Two joints of a robot arm, shoulder and elbow, each need their motor end closed against abrasive dust. Two a year, same shape.

Datum: the joint's axis, seen from inside the case, in mm.

- The case's end face is a half circle of radius 64 below the axis. Straight sides at x = ±64 run up to a flat top at y = 72, with 4 mm corners. The shoulder's case also has two solid mounting ears flush with this face, out to x = ±92 between y = 58 and 72. They need no cover.
- A 2 mm silicone sponge cord lies in a groove 1.5 deep, centred 2.5 inside that outline. The closing piece must press it flush and may lift 0.2 at most between screws.
- M3 threads in the case at (52, 64), (-52, 64) and (0, -57).
- A 32 mm motor centred at (28.3, 28.3) stands out of the case by up to 38. A separate round cap covers it. The cap's 37.7 mm spigot is glued into this piece.
- It comes off for service. Indoors, 15 to 30 °C.

Only three screws hold a seal about 450 mm long, so stiffness between them decides the thickness. I take 4 mm plate of 5052. The lift is estimated at under 0.1 mm, to be checked on the first joint. A folded or ribbed thin sheet would cost more work for two pieces.

The outline follows the case exactly, but for the shoulder's ears, which stay bare, so the plate covers the whole groove and squeezes the cord from 2 to 1.5 mm. The 3.4 mm screw holes lie inside the cord's line, so the screws' heads must close them against dust.

The motor's opening is 38 mm at (28.3, 28.3). That gives the cap's spigot 0.15 mm of glue all round, over the full 4 mm of plate. At least 16 mm of metal is left between this hole and the plate's edge. The part is flat, so a laser cuts the outline and a jig guides the small holes.

CAD program (build123d, mm):

```python
"""Yaw cover."""

import math
from types import SimpleNamespace as Sizes
from build123d import *

CLEAR = {3: 3.4, 4: 4.5, 5: 5.5, 6: 6.6, 8: 9.0, 10: 11.0, 12: 12.2, 16: 17.0}  # clearance holes
PRESS = 0.01
PAD = 72
JOINT_COVER_T = 4
EAR_OUT = 18
MODULE = 0.8
WHEEL_TEETH = 80
PINION_TEETH = 20
MOTOR_OFFSET = MODULE * (WHEEL_TEETH + PINION_TEETH) / 2
MOTOR_CAP_SEAT = 38
PROUD = 3
PLATE_T = 10
CHAMBER_L = 12
WALL_T = 8
ROOM_L = 62
BRAKE_L = 22
SPACER_L = 9
ENCODER_HUB = (13, -6, 7)
GUARD_SEAT = (9, 18)
NUT_THREAD_L = 8.5


def core(name, r, spline, width, bolts, m, teeth, cup, boss, cup_face, cup_bolts, cup_m, nose, neck, bore, outside, wide, thread, out_bolts, out_holes, out_m,
         output=None, flange=4, shoulder=(10, 2), press=PRESS, nut_h=10, labyrinth=2, land=None):
    """A joint core from its strain-wave set and output bearings, with the levels that follow from them.
    output names a nose, shaft, nut and bearings of its own; shoulder is the length and height of the step between the outer rings, press their interference; the seal runs on the diameter land."""
    c = Sizes(**locals())
    c.output = output or name
    c.plate = -width - PLATE_T
    c.chamber = c.plate - CHAMBER_L
    c.wall = c.chamber - WALL_T
    c.back = c.wall - ROOM_L
    c.middle = (c.back - PROUD) / 2
    c.first = cup + flange
    c.second = c.first + wide + shoulder[0]
    c.nut = c.second + wide
    c.end = c.nut + nut_h + 1
    c.threaded = c.end - NUT_THREAD_L
    c.land = land or (bore + outside) // 2 - 1
    c.encoder = c.wall - BRAKE_L - SPACER_L
    c.guard = c.encoder + ENCODER_HUB[2] - GUARD_SEAT[1]
    c.ear = r + EAR_OUT
    return c


SIZE_32 = (64, 110, 14, 100, 5, 82, 30, 26, 52, 40, 8, 115, 115)
LARGE = core("Large", *SIZE_32, 65, 85, 10, 62, 46, 10, 8)
MEDIUM = core("Medium", 52, 85, 10, 75, 4, 63, 27, 20, 40, 30, 6, 90, 66, 45, 58, 7, 42, 30, 8, 6, shoulder=(8, 2))
DOWN = (Align.CENTER, Align.CENTER, Align.MAX)


def polar(r, azimuth, z=0.0):
    return Vector(r * math.cos(math.radians(azimuth)), r * math.sin(math.radians(azimuth)), z)


def above(z):
    return Plane.XY.offset(z)


def drill(face, points, d, depth, point=False, lead=0.0):
    with Locations(face), Locations(*points):
        Cylinder(d / 2, depth, align=DOWN, mode=Mode.SUBTRACT)
        if point:
            with Locations((0, 0, -depth)):
                Cone(0, d / 2, 0.3 * d, align=DOWN, mode=Mode.SUBTRACT)
        if lead:
            Cone(d / 2, d / 2 + lead, lead, align=DOWN, mode=Mode.SUBTRACT)


MOTOR_AT = tuple(polar(MOTOR_OFFSET, 45))[:2]


def cover_screws(c):
    """Two near the top corners and one at the foot; on the narrower MEDIUM case the upper two stand closer in."""
    x = 28 if c is MEDIUM else c.r - 12
    return [(x, PAD - 8), (-x, PAD - 8), (0, 7 - c.r)]


def d_shape(c, z, inset=0, corner=4):
    """Round about the joint's axis, with a flat at +y."""
    r, top = c.r - inset, PAD - inset
    with BuildSketch(above(z)) as sketch:
        with BuildLine():
            ThreePointArc((-r, 0), (0, -r), (r, 0))
            Polyline((r, 0), (r, top), (-r, top), (-r, 0))
        make_face()
        fillet(sketch.vertices().group_by(Axis.Y)[-1], corner)
    return sketch.sketch


c = LARGE
at = MOTOR_AT
hole = MOTOR_CAP_SEAT

with BuildPart() as part:
    extrude(d_shape(c, 0), amount=JOINT_COVER_T)
    drill(above(JOINT_COVER_T), cover_screws(c), CLEAR[3], JOINT_COVER_T)
    if hole:
        drill(above(JOINT_COVER_T), [at], hole, JOINT_COVER_T)

result = part.part
```
